Base of a pool robot, 50,000 a year. It holds 1.8 kg of wet debris, visible from outside, in chlorinated water. Datum: floor under the centre, X along the axles; mm.

- Wheels Ø85 x 30: axis 42.5 high, inner edges x ±123.5, 22 N each. Pins: Ø10.2 bore, 4.2 screw.
- Castors, y ±118: stem Ø9.6 on a bearing shoulder Ø11.8 at 33 high, head Ø9.2 from 52.2 high; they sweep Ø54, up to 32.2 high.
- Central pod: Ø97–98.6, with a 45° cone from Ø94.5 at 11 high.
- Filter seats: radius 150.4 at 52 high; radius 53.3 at 56.5.
- Shell: Ø310 at 56 high.
- Clip hooks on the diagonals: 26.5 wide, radius 150, 52 high.
- Inlets at (49, 70) and opposite, each with a flap 68 x 30 at 26 high (three Ø3.2 studs, 22 apart) and two brush roots 120 x 5.4, 13.8 before and behind.
- Ballast: four Ø28 x 24, Ø8 bore, radius 124.8, 22° beside the castors; 2.9 screws.

The debris must show and the wheels hang from this part, so I choose clear polycarbonate, injection moulded with a 2.5 mm floor.

Each wheel sits in an arch open to the outside. A slide forms the arch together with a Ø10 stub for the wheel's pin. At the stub's root, 22 N x 19.5 mm gives about 4.4 MPa. Polycarbonate cracks under shock at a sharp corner, so the root has a 1 mm radius. This keeps the peak below twice that stress, or 9 MPa, against a yield of about 60, which leaves room for hard landings. The wheel's pin starts 1.5 mm off the wall and clears the radius.

The castor stems snap into bosses slotted into four fingers. These spread about 0.5 mm for the stem's head and close in under it, so no screw is needed.

A central well keeps debris away from the pod. Its lip is a 45° cone, which centres and shuts on the pod, and eight ribs guide the pod in. The filter's outer ledge runs unbroken round wheel arches and clip recesses, so debris has no open way past it.

The inlets stand up to 26 mm, above the floor where debris settles. The clips hook bars set between ribs in the outer wall.

The part in build123d (millimetres):

```python
"""Tray."""

from functools import cache
from math import cos, radians, sin, tan
from build123d import *

DRAFT, FINE_DRAFT = 1.0, 0.6  # degrees: on walls; on ribs, bores and deep cores
SHUT_OFF = 3.5  # degrees, where the halves of a tool shut on each other
WALL = 2.5
CORNER = 1  # inside corners between walls
PLAY = 0.2  # a side, on moulded running fits
BODY_R = 155
SEAM_Z = 56
PILOT = {2.2: 1.7, 2.9: 2.4, 4.2: 3.4}  # cored holes for thread-forming screws
FLOOR_Z, LIP_Z = 10, 58.5
FLOOR_TOP = FLOOR_Z + WALL
TRAY_OUTSIDE = [(143.5, FLOOR_Z, 2), (144.3, 21, 12), (153.9, 36.5, 14), (154.8, SEAM_Z), (152.9, SEAM_Z), (152.85, LIP_Z)]
LEDGE_R, LEDGE_Z, LEDGE_LAP = 150.4, 52, 1  # the standard filter shuts on a ledge that runs unbroken round the tray
TRAY_INSIDE = [(152, LIP_Z), (151.85, LEDGE_Z), (LEDGE_R, LEDGE_Z), (150.1, 34.9, 12), (141.8, 21.7, 14), (141.2, FLOOR_TOP)]
TRAY_ENVELOPE = [(142.3, FLOOR_Z + 1), (143, 21.3), (152.6, 36.8), (152.7, LIP_Z), (152.2, 92)]  # where humps end
WELL_R, WELL_OUT_R, WELL_SPIGOT_R, WELL_LIP_R, WELL_Z, WELL_RIBS = 52, 55.2, 53.3, 47.3, 62, 8
ARCH_X, ARCH_R, ARCH_WALL, ARCH_FLARE, ARCH_SPLAY = 119, 44.5, 2.2, 1.8, 4
ARCH_BACK, ARCH_PANEL_W, ARCH_RIB_PITCH = ARCH_X - 3.2, 35, 10
STUB_D, STUB_L, THRUST_D, THRUST_L = 10, 17, 20, 3.5
SWIVEL_Y = 118
POCKET_R, POCKET_Z, POCKET_FLARE = 28, 33, [(130, 20), (62, 150)]  # neck (y, radius), and a point on the flare
ROOF_ARC = 36  # degrees of the tray's wall that a bay's roof meets
STEM_D, STEM_BOSS_D, STEM_BOSS_Z = 9.6, 14.4, 52
FINGERS, FINGER_SLOT, FINGER_BORE = 4, 1.4, 8.2  # the boss is slotted, and its fingers close in under the stem's head
FINGER_ROOT_Z = 36.5
INLET_X, INLET_Y, INLET_L, INLET_W, INLET_Z = 49, 70, 60, 16.5, 26
BRUSH_OFFSET, BRUSH_L, BRUSH_ROOT_W, BRUSH_ROOT_H = 13.8, 120, 5.4, 5
FLAP_STUD_D, FLAP_STUD_L, FLAP_BARB_D, FLAP_STUD_PITCH, FLAP_BOSS_W = 3.2, 2, 4.4, 22, 8.4
BALLAST_R, BALLAST_ANGLE = 124.8, 22  # to each side of a guide wheel
BALLAST_H = 24
BALLAST_BORE = 8
CLIP_ANGLES = (45, 135, 225, 315)
CATCH_W, CATCH_RIB, CATCH_RIB_Z, CATCH_BACK = 28, 3, 26, 145.4
BAR_IN, BAR_OUT, BAR_Z = 150, 152.5, 52
BAR_LEAD_W, BAR_LEAD_H = 1.6, 0.8  # the chamfer that leads a clip's hook under the bar
SHELL_GATE_ANGLE, GATE_POCKET = CLIP_ANGLES[0] + 6.5, 0.7  # pockets in the rim take the scars of the shell's gates
WHEEL_R = 42.5
FILTER_PLATE = 3
DECK_Z = 59.5
FILTER_PLAY = 0.3
HOOD_R = 24
POD_Z, POD_R = 11, 48.5


def lean(height, angle=DRAFT):
    return height * tan(radians(angle))


def polar(radius, angle):
    return radius * cos(radians(angle)), radius * sin(radians(angle))


def around(count, start=0):
    return PolarLocations(0, count, start)


def outline(*corners):
    """A face through corners (u, v) or (u, v, radius)."""
    with BuildSketch() as face:
        Polygon(*[corner[:2] for corner in corners], align=None)
        for u, v, *radius in corners:
            if radius:
                fillet(face.vertices().sort_by_distance((u, v, 0))[0], radius[0])
    return face.sketch


def oblong(length, width, *radius):
    return outline(*[(x * length / 2, y * width / 2, *radius) for x, y in ((-1, -1), (1, -1), (1, 1), (-1, 1))])


def turned(*corners, arc=360):
    """A section of (radius, height) revolved about Z."""
    with BuildPart() as body:
        with BuildSketch(Plane.XZ):
            add(outline(*corners))
        revolve(axis=Axis.Z, revolution_arc=arc)
    return body.part


def drafted(plan, z0, z1, angle=DRAFT):
    """A plan, true at z0, extruded to z1 and narrowing on the way."""
    way = 1 if z1 > z0 else -1
    with BuildPart() as body:
        with BuildSketch(Plane.XY.offset(z0)):
            add(plan)
        extrude(amount=z1 - z0)
        if angle:
            draft(body.faces().filter_by(Plane.XY, reverse=True), Plane((0, 0, z0), z_dir=(0, 0, way)), angle)
    return body.part


def post(d, z0, z1, angle=FINE_DRAFT):
    """A round boss or core pin, d across at z0."""
    return turned((0, z0), (d / 2, z0), (d / 2 - lean(abs(z1 - z0), angle), z1), (0, z1))


def block(x0, x1, y0, y1, z0, z1, angle=FINE_DRAFT, corner=0):
    """A rib, pad or pocket, true to size at z0."""
    radius = (corner,) if corner else ()
    return drafted(outline(*[(x, y, *radius) for x, y in ((x0, y0), (x1, y0), (x1, y1), (x0, y1))]), z0, z1, angle)


def slab(section, width, plane=Plane.XZ):
    """A section extruded to both sides of a plane."""
    with BuildPart() as body:
        with BuildSketch(plane):
            add(section)
        extrude(amount=width / 2, both=True)
    return body.part


def inside_corners(part, z, least=100):
    """The edges where walls stand on the floors, or hang from the roofs, at a height; faces under the least area are left out."""
    flats = [face for face in part.faces().filter_by(Plane.XY).filter_by_position(Axis.Z, z - 0.01, z + 0.01) if face.area > least]
    walls = [(face.edges(), face.center().Z - z) for face in part.faces() if face.geom_type != GeomType.TORUS]
    return [edge for flat in flats for edge in flat.edges() if any(rise * flat.normal_at().Z > 0.01 and edge in edges for edges, rise in walls)]


def u_plan(radius, reach=BODY_R + 10):
    """The U round a guide stem, open outward."""
    with BuildSketch() as plan:
        with BuildLine():
            Polyline((-radius, SWIVEL_Y), (-radius, reach), (radius, reach), (radius, SWIVEL_Y))
            ThreePointArc((radius, SWIVEL_Y), (0, SWIVEL_Y - radius), (-radius, SWIVEL_Y))
        make_face()
    return plan.sketch


def arch(radius, x0, x1):
    """A wheel arch along X that flares outward; its legs splay."""
    u, v = polar(radius, ARCH_SPLAY)
    foot = u + lean(v + WHEEL_R - FLOOR_Z / 2, ARCH_SPLAY)
    with BuildSketch() as section:
        with BuildLine():
            Polyline((u, WHEEL_R + v), (foot, FLOOR_Z / 2), (-foot, FLOOR_Z / 2), (-u, WHEEL_R + v))
            ThreePointArc((-u, WHEEL_R + v), (0, WHEEL_R + radius), (u, WHEEL_R + v))
        make_face()
    return Plane.YZ * drafted(section.sketch, x0, x1, -ARCH_FLARE)


def guide_pocket(grow=0):
    """The bay over a guide wheel, which flares round the ballast."""
    (neck, blend), (flare_x, flare_y) = POCKET_FLARE
    r = POCKET_R + grow
    side = [(r, SWIVEL_Y - r, r - 0.5), (r, neck - 0.6 * grow, blend - grow), (flare_x + 2 * grow, flare_y), (flare_x + 2 * grow, BODY_R + 10)]
    with BuildPart() as pocket:
        add(drafted(outline(*side, *[(-x, *rest) for x, *rest in reversed(side)]), FLOOR_Z - 1, POCKET_Z + grow))
        if not grow:
            fillet(pocket.edges().group_by(Axis.Z)[-1], CORNER)
    return pocket.part


def stem_bore():
    """It guides a fork's stem at its foot, and narrows along the fingers."""
    r = STEM_D / 2 + PLAY
    return turned((0, POCKET_Z), (r + 0.4, POCKET_Z), (r, POCKET_Z + 0.4), (r - 0.04, FINGER_ROOT_Z), (FINGER_BORE / 2, STEM_BOSS_Z), (0, STEM_BOSS_Z))


def finger_slot():
    return block(0, STEM_BOSS_D / 2 + 0.5, -FINGER_SLOT / 2, FINGER_SLOT / 2, FINGER_ROOT_Z, STEM_BOSS_Z, -FINE_DRAFT)


def stem_boss():
    """Four fingers that spring 0.5 outward, at 1% of strain, as the stem's head passes."""
    r, foot = STEM_BOSS_D / 2, POCKET_Z + WALL - 0.1
    with BuildPart() as boss:
        add(turned((0, POCKET_Z + 1), (r + 2, POCKET_Z + 1), (r + 2, foot), (r, foot, CORNER), (r - lean(STEM_BOSS_Z - foot, FINE_DRAFT), STEM_BOSS_Z, 1), (0, STEM_BOSS_Z)))
        with around(FINGERS):
            add(finger_slot(), mode=Mode.SUBTRACT)
    return boss.part


def roof_cove():
    """Rounds the corner between the roof of a guide wheel's bay and the tray's wall."""
    roof = POCKET_Z + WALL - 0.1
    section = (LEDGE_R - 3, roof - 1), (LEDGE_R + 1, roof - 1), (LEDGE_R + 1, roof + 3), (LEDGE_R + 0.1, roof + 3), (LEDGE_R - 0.5, roof, 2), (LEDGE_R - 3, roof)
    return Rot(0, 0, 90 - ROOF_ARC / 2) * turned(*section, arc=ROOF_ARC)


def tray_envelope():
    return turned((0, FLOOR_Z + 1), *TRAY_ENVELOPE, (0, TRAY_ENVELOPE[-1][1]))


def arch_outside(grow=0):
    return arch(ARCH_R + ARCH_WALL - 0.2 + grow, ARCH_BACK - 2, BODY_R + 5)


def arch_notch(grow=0):
    """The standard filter's notch for a wheel arch."""
    back, near, far = ARCH_BACK + FILTER_PLAY - grow, ARCH_R + 1.45 + grow, ARCH_R + 2.85 + grow
    return outline((back, -near), (BODY_R + 5, -far), (BODY_R + 5, far), (back, near))


def catch_notch(grow=0):
    """The standard filter's notch for a clip's catch."""
    back, side = CATCH_BACK - 2.3 - grow, CATCH_W / 2 + 2.5 + grow
    return outline((back, -side), (BODY_R + 5, -side), (BODY_R + 5, side), (back, side))


def tray_humps():
    """What rises from the floor of one half of the tray."""
    with BuildPart() as humps:
        add(arch_outside())
        split(bisect_by=Plane((ARCH_BACK, 0, FLOOR_Z), z_dir=(1, 0, -lean(1, 0.8))))
        add(block(ARCH_BACK - 5, ARCH_BACK + 1.4, -ARCH_PANEL_W / 2, ARCH_PANEL_W / 2, SEAM_Z, 2 * WHEEL_R + 10, -FINE_DRAFT), mode=Mode.SUBTRACT)
        add(drafted(arch_notch(LEDGE_LAP), LEDGE_Z, FLOOR_Z + 1, -FINE_DRAFT))
        with GridLocations(0, ARCH_RIB_PITCH, 1, 7):  # ribs that carry the filter
            add(block(ARCH_BACK - 4, ARCH_BACK + 2, -1.05, 1.05, FLOOR_Z + 1, LEDGE_Z))
        add(guide_pocket(WALL))
        add(drafted(u_plan(HOOD_R + 0.3), POCKET_Z + 1, LEDGE_Z))
        add(drafted(u_plan(HOOD_R - 2.3, BODY_R + 20), POCKET_Z + WALL, LEDGE_Z + 1, -DRAFT), mode=Mode.SUBTRACT)
        with Locations(Rot(0, 0, CLIP_ANGLES[0]), Rot(0, 0, CLIP_ANGLES[1])):
            add(drafted(catch_notch(LEDGE_LAP), LEDGE_Z, FLOOR_Z + 1, -FINE_DRAFT))
            add(drafted(catch_notch(-FILTER_PLAY), LEDGE_Z, LIP_Z, FINE_DRAFT))
        with Locations((INLET_X, INLET_Y - BRUSH_OFFSET), (INLET_X, INLET_Y + BRUSH_OFFSET)):
            add(drafted(oblong(BRUSH_L + 4.4, BRUSH_ROOT_W + 4.4), FLOOR_Z + 1, FLOOR_Z + BRUSH_ROOT_H + 2.2))
        add(tray_envelope(), mode=Mode.INTERSECT)
    return humps.part


def wheel_bay(reach=BODY_R + 10):
    with BuildPart() as bay:
        add(arch(ARCH_R, ARCH_X, reach))
        fillet(bay.edges().group_by(Axis.X)[0].sort_by(Axis.Z)[1:], CORNER)
    return bay.part


def catch_bay():
    """The recess behind a clip, under the bar that it hooks."""
    section = outline((CATCH_BACK - 0.8, 18), (BODY_R + 5, 18), (BODY_R + 5, LIP_Z + 1), (BAR_OUT, LIP_Z + 1), (BAR_OUT, SEAM_Z),
                      (BAR_OUT - 0.1, BAR_Z + BAR_LEAD_H), (BAR_OUT - 0.1 - BAR_LEAD_W, BAR_Z), (BAR_IN, BAR_Z), (BAR_IN - 0.1, SEAM_Z), (CATCH_BACK, SEAM_Z))
    with BuildPart() as bay:
        add(slab(section, 2 * CATCH_W))
        add(block(BODY_R - 20, BODY_R + 10, -CATCH_W / 2 - 0.2, CATCH_W / 2 + 0.2, 17, LIP_Z + 2), mode=Mode.INTERSECT)
    return bay.part


def gate_pocket():
    """In the tray's rim beside a clip."""
    return Rot(0, 0, SHELL_GATE_ANGLE) * block(TRAY_OUTSIDE[-2][0] + 0.3, BODY_R + 1, -3.8, 3.2, SEAM_Z, SEAM_Z - GATE_POCKET, SHUT_OFF)


FLAP_STUDS = [(k * FLAP_STUD_PITCH, BRUSH_OFFSET) for k in (-1, 0, 1)]  # from the inlet's middle


@cache
def make_tray():
    """The pod shuts the well on the cone of its lip, and the standard filter on the step round its mouth."""
    well_foot, step = WELL_R - lean(WELL_Z - FLOOR_TOP, 0.7), DECK_Z - FILTER_PLATE
    with BuildPart() as cheeks:
        add(block(CATCH_BACK - 1.4, BODY_R - 0.4, -CATCH_W / 2 - CATCH_RIB, CATCH_W / 2 + CATCH_RIB, SEAM_Z, CATCH_RIB_Z))
        add(tray_envelope(), mode=Mode.SUBTRACT)
    with BuildPart() as channel:
        add(drafted(oblong(BRUSH_L, BRUSH_ROOT_W), FLOOR_Z, FLOOR_Z + BRUSH_ROOT_H, FINE_DRAFT))
        fillet(channel.edges().filter_by(Axis.X).group_by(Axis.Z)[-1], CORNER)
    with BuildPart() as tray:
        add(turned((WELL_LIP_R, FLOOR_Z), *TRAY_OUTSIDE, *TRAY_INSIDE, (WELL_OUT_R, FLOOR_TOP), (WELL_OUT_R - lean(step - FLOOR_TOP, FINE_DRAFT), step), (WELL_SPIGOT_R, step), (WELL_SPIGOT_R - 0.1, WELL_Z),
                   (WELL_R, WELL_Z), (well_foot, FLOOR_TOP, CORNER), (WELL_LIP_R + FLOOR_TOP - POD_Z, FLOOR_TOP), (WELL_LIP_R, POD_Z)))
        with around(WELL_RIBS):
            add(block(POD_R + 0.5, WELL_R + 1.2, -1.2, 1.2, FLOOR_Z + 1, WELL_Z - 3))  # centres the pod
        with around(4, CLIP_ANGLES[0]):
            add(block(WELL_R + 1.3, WELL_OUT_R + 3, -1.1, 1.1, FLOOR_Z + 1, step))  # carries the filter's ring
            add(cheeks.part)
        with around(2):
            add(tray_humps())
            with Locations((INLET_X, INLET_Y)):
                add(drafted(oblong(INLET_L + 4.6, INLET_W + 4.6, 3), FLOOR_Z + 1, INLET_Z))
        fillet(inside_corners(tray, FLOOR_TOP, 1000), CORNER)
        fillet(inside_corners(tray, POCKET_Z + WALL), CORNER)
        fillet(inside_corners(tray, FLOOR_Z + BRUSH_ROOT_H + 2.2), 0.8)
        with around(2):
            add(roof_cove())
            with Locations((0, SWIVEL_Y)):
                add(stem_boss())
            with Locations((INLET_X, INLET_Y)), Locations(*FLAP_STUDS):
                add(block(-FLAP_BOSS_W / 2, FLAP_BOSS_W / 2, -BRUSH_OFFSET + INLET_W / 2 + 0.5, FLAP_BOSS_W / 2, FLOOR_Z + BRUSH_ROOT_H + 1, INLET_Z, corner=1.5))
            with Locations(*[polar(BALLAST_R, 90 + side * BALLAST_ANGLE) for side in (-1, 1)]):
                add(post(BALLAST_BORE - 0.4, FLOOR_Z + 1, FLOOR_TOP + BALLAST_H - 0.1))
                add(post(PILOT[2.9] + 0.05, FLOOR_TOP + BALLAST_H, FLOOR_TOP + BALLAST_H - 9), mode=Mode.SUBTRACT)
                add(post(4.6, FLOOR_Z, FLOOR_TOP + BALLAST_H - 11.5), mode=Mode.SUBTRACT)
        with around(4, CLIP_ANGLES[0]):
            add(catch_bay(), mode=Mode.SUBTRACT)
        with around(2):
            add(wheel_bay(), mode=Mode.SUBTRACT)
            add(guide_pocket(), mode=Mode.SUBTRACT)
            add(gate_pocket(), mode=Mode.SUBTRACT)
            with Locations((INLET_X, INLET_Y)):
                add(drafted(oblong(INLET_L, INLET_W, 1.5), FLOOR_Z, INLET_Z), mode=Mode.SUBTRACT)
                with Locations((0, -BRUSH_OFFSET), (0, BRUSH_OFFSET)):
                    add(channel.part, mode=Mode.SUBTRACT)
                with Locations(*FLAP_STUDS):  # stepped holes, cored through the brush's channel
                    add(post(FLAP_BARB_D + 0.4, FLOOR_Z + BRUSH_ROOT_H - CORNER, INLET_Z - FLAP_STUD_L), mode=Mode.SUBTRACT)
                    add(post(FLAP_STUD_D - 0.1, INLET_Z - FLAP_STUD_L, INLET_Z, 0), mode=Mode.SUBTRACT)
            with Locations((0, SWIVEL_Y)):
                add(stem_bore(), mode=Mode.SUBTRACT)
            with Locations(Plane((ARCH_X, 0, WHEEL_R), x_dir=(0, 1, 0), z_dir=(1, 0, 0))):
                add(turned((0, -1), (STUB_D / 2 + 1.5, -1), (STUB_D / 2 + 1.5, 0), (STUB_D / 2, 0, CORNER), (STUB_D / 2 - lean(STUB_L, FINE_DRAFT), STUB_L), (0, STUB_L)))  # its root is rounded against cracks
                add(turned((THRUST_D / 2 - 2, 0), (THRUST_D / 2, 0), (THRUST_D / 2 - 0.2, THRUST_L), (THRUST_D / 2 - 1.8, THRUST_L)))
                add(post(PILOT[4.2] + 0.1, STUB_L, 0), mode=Mode.SUBTRACT)
    return tray.part


result = make_tray()
```
